Datum: centre of the swing pin; x to the carrier's right, y up.

- Job: the rear of two supports that hang from a carrier's floor plate and hold the lengthwise pin of its rear swing beam.
- Floor plate: 6 mm mild steel, underside at y = 70. The floor is at y = −60.
- Pin: 20 mm, entering from behind. Its 40 mm head, 3 mm thick, bears on the rear face, with two M5 screws at x = ±15, y = 0.
- Beam: a 30 mm bush flange runs against the front face.
- Scanner: 14 mm behind the front face. Its plug, 8 wide and 12 high, points forward 10 mm at (−14, 35). The 4 mm lead loops back at (−46, 35).
- Caster plates on the beam begin at x = ±144.
- Load: 3.4 kN upward at the pin, with 650 N rearward along it.
- Indoors, near the floor; 120 a year.

The pin's load has to spread into a thin floor plate, so the cheek is 276 mm wide where it is welded on and tapers to a rounded end below the pin. It is laser-cut from 8 mm S235.

The pin presses on its hole with 3,400 / (20 × 8) = 21 MPa. The rearward push bends the plate at the weld with 650 × 70 = 45 N m, about 15 MPa over the full width.

Welding would shift a finished bore, so the 20 mm hole is reamed afterwards, in line with the other cheek. A 0.5 mm countersink at the rear leads the pin in. The same jig places the two M5 threads, which the 8 mm plate takes without nuts.

A 50 × 28 mm window with 6 mm corners passes the scanner's plug and returning lead with at least 6 mm round them. Its lower edge lies 20 mm above the pin's centre, so the pin's head keeps its full seat.

The part in OpenSCAD (millimetres):

```openscad
// Rear cheek.

$fn = 96;

CHASSIS_Z = 130;
PENDULUM_Z = 60;
PENDULUM_BOSS = 24;
PENDULUM_PIN = 20;
PENDULUM_PCD = 30;
CHEEK_T = 8;
CHEEK_END = 138;
CHEEK_END_H = 12;
CHEEK_FILLET = 12;
CHEEK_WINDOW = [50, 28];  // takes the rear scanner's plug and the loop of its lead
CHEEK_WINDOW_R = 6;
CHEEK_WINDOW_AT = [-29, 34];
SIDES = [-1, 1];  // left, right
LEAD_IN = 0.5;
eps = 0.01;

module rounded(r) {
    offset(r) offset(delta = -r) children();
}

// Welded across the floor plate's underside, the cheeks carry its load in to the pin.
module cheek_outline() {
    top = CHASSIS_Z - PENDULUM_Z;
    above = top + 2 * CHEEK_FILLET;  // rounded up here, then cut off to leave the top corners sharp

    difference() {
        rounded(CHEEK_FILLET)
            polygon([
                [PENDULUM_BOSS, -PENDULUM_BOSS],
                [CHEEK_END, top - CHEEK_END_H],
                [CHEEK_END, above],
                [-CHEEK_END, above],
                [-CHEEK_END, top - CHEEK_END_H],
                [-PENDULUM_BOSS, -PENDULUM_BOSS]
            ]);
        translate([-CHEEK_END - 1, top])
            square([2 * CHEEK_END + 2, 2 * CHEEK_FILLET + 1]);
        translate(CHEEK_WINDOW_AT)
            rounded(CHEEK_WINDOW_R) square(CHEEK_WINDOW, center = true);
    }
}

module pin_hole() {
    r = PENDULUM_PIN / 2;
    translate([0, 0, -eps])
        cylinder(r = r, h = CHEEK_T + 2 * eps);
    translate([0, 0, CHEEK_T - LEAD_IN - eps])
        cylinder(r1 = r - eps, r2 = r + LEAD_IN + eps, h = LEAD_IN + 2 * eps);
}

difference() {
    linear_extrude(CHEEK_T) cheek_outline();
    pin_hole();
    for (s = SIDES)
        translate([s * PENDULUM_PCD / 2, 0, -eps])
            cylinder(d = 5, h = CHEEK_T + 2 * eps);
}
```
